A cap closes the hub of each of a pool robot's four wheels, so that hair and grit stay off the axle's end and its clip; that makes 80,000 a year. The wheel has a round recess, 35.4 mm in radius, with three ledges in it. Taking the ledges' outer faces as datum, they are 2.5 mm thick, reach in to a radius of 32.6 mm and have a lead-in; the recess's floor is 8.2 mm behind the datum, and the axle ends 3.5 mm behind it. Under each ledge a window about 14 mm long and 3.3 mm wide goes through the floor, from a radius of 32.4 mm outward. The cap may stand up to 10 mm proud. It must hold against knocks from the pool's wall, and a mechanic must be able to prise it off and put it back.

Repeated snapping on and off calls for a tough, slightly soft plastic, so the cap is moulded in PP. It is a 70 mm disc about 2 mm thick with a skirt behind it.

The skirt carries a bead 33.1 mm in radius, 0.5 mm more than the ledges leave. Tapered at its foot, it enters easily; the bead's sloping back lets a blade under the rim lever it out. Two slides in the mould form the groove above the bead, so it need not be stripped off the steel. The skirt ends 0.6 mm above the recess's floor, just inside the windows; it keeps out tufts of hair and coarse grit, but a single hair or sand finer than 0.6 mm can still pass, so the cap as drawn misses the brief here. The skirt must become 0.8 mm longer: its foot then stands on the floor, the bead bears up under the ledges, and the rim clears them by 0.25 mm.

The disc's rim rests on the ledges. Its face rises to a ring 5 mm proud of them and dips in the middle, and its inside stays 4.7 mm clear of the axle's end.

CAD program (build123d, mm):

```python
"""Hub cap. +z points outward from the wheel; the ledges' outer faces, the datum, lie at z = 9."""

from functools import cache
from build123d import *

CAP_R = 35


@cache
def make_hub_cap():
    with BuildPart() as cap:
        with BuildSketch(Plane.XZ):
            with BuildLine():
                ThreePointArc((0, 12.2), (5.5, 12.6), (11, 14))
                Line((11, 14), (28, 13.2))
                ThreePointArc((28, 13.2), (32, 12.3), (CAP_R, 9.9))
                Polyline((CAP_R, 9.9), (CAP_R, 9.05), (32.4, 9.05), (32.4, 6.4), (33.1, 6), (33.1, 5.4), (32.1, 1.4), (31, 1.4), (30.8, 10.2), (27.6, 11.2), (11, 12), (0, 10.2), (0, 12.2))
            make_face()
        revolve(axis=Axis.Z)
    return cap.part


result = make_hub_cap()
```
